We need the driven gear at the motor end of the long shaft that turns the robot's tool flange.

Take the shaft's shoulder as datum and measure toward the shaft's free end.
- The seat is 12.98 mm in diameter. A groove for a retaining ring begins 12 mm from the shoulder. A square-ended key, 5 × 5 × 10 mm, stands 2 mm proud at mid-seat.
- The mating pinion has 44 teeth, module 1.5, 20°, is 14 mm wide and overlaps the seat by 1 mm at each end. Its axis is 75 mm away. Play in the mesh: 0.08 mm.
- At assembly another motor's pinion, 60 mm across and also 75 mm away, slides past the gear.

The shaft is already in its bearings when the gear goes on, so it can't be backed up for a press. Peak motor torque is 9 N m at the pinion, reversing. It runs in grease.

With 75 mm centres and 44 teeth on the pinion, this gear has 100 − 44 = 56 teeth and is 87 mm across the tips. The other pinion passes it with 75 − 43.5 − 30 = 1.5 mm to spare.

The shoulder and ring leave 12 mm, so it is a plain disc of that width with no hub. The pinion overlaps it by 1 mm on each side.

The bore is 13 mm, 0.02 mm over the seat. It slides on by hand, with retaining compound to take up the play, and the ring holds it. At peak the gear passes 9 × 56 / 44 = 11.5 N m. That loads the key's side with 11,500 / 6.5 / (2 × 10) = 88 MPa, which a steel key and hub carry.

Turned and hobbed from 16MnCr5, then carburised and ground in bore and flanks. Bore and rim have 0.5 mm bevels.

The part in CadQuery (millimetres):

```python
"""J6 wheel."""

from math import acos, cos, pi, radians, sin, tan
import cadquery as cq

WHEEL_W = 12
SHAFT_WHEEL_D = 13

# DIN 6885 parallel key
KEY_W = 5
KEY_IN_HUB = 2.3

MODULE = 1.5
TEETH = 56
BACKLASH = 0.08


def turned(module, teeth, width, bore):
    """The bore, end faces and chamfers; the outer chamfers run on past the tips of the teeth."""
    tip, hole = module * (teeth + 2) / 2, bore / 2
    return (
        cq.Workplane("XZ")
        .polyline([(hole + 0.5, 0), (tip - 0.5, 0), (tip + 0.5, 1), (tip + 0.5, width - 1), (tip - 0.5, width),
                   (hole + 0.5, width), (hole, width - 0.5), (hole, 0.5)])
        .close()
        .revolve(360, (0, 0, 0), (0, 1, 0))
    )


def hub_keyway(d, width, in_hub):
    return cq.Workplane("XY").box(d / 2 + in_hub, width, 400, centered=(False, True, True))


def flank(module, teeth, backlash):
    """Radius and half angle of a 20 degree involute tooth at its root, the start and middle of its flank, and its tip."""
    pitch = module * teeth / 2
    base, root, tip = pitch * cos(radians(20)), pitch - 1.25 * module, pitch + module

    def half(r):
        pressure = acos(min(base / r, 1))
        return (pi - backlash / module) / 2 / teeth + tan(radians(20)) - radians(20) - tan(pressure) + pressure

    start = max(base, root + 0.2 * module)
    return [(r, half(r)) for r in (root, start, pitch, tip)]


def point(row, angle, side):
    return row[0] * cos(angle + side * row[1]), row[0] * sin(angle + side * row[1])


def toothed(teeth, rows):
    """The outline of all teeth."""
    outline = cq.Workplane("XY").moveTo(*point(rows[0], 0, -1))
    for k in range(teeth):
        rise, fall = ([point(row, 2 * pi * k / teeth, side) for row in rows] for side in (-1, 1))
        if k:
            outline = outline.lineTo(*rise[0])
        outline = (
            outline.lineTo(*rise[1])
            .threePointArc(rise[2], rise[3])
            .lineTo(*fall[3])
            .threePointArc(fall[2], fall[1])
            .lineTo(*fall[0])
        )
    return outline.close()


result = (
    toothed(TEETH, flank(MODULE, TEETH, BACKLASH))
    .extrude(WHEEL_W)
    .intersect(turned(MODULE, TEETH, WHEEL_W, SHAFT_WHEEL_D))
    .cut(hub_keyway(SHAFT_WHEEL_D, KEY_W, KEY_IN_HUB))
)
```
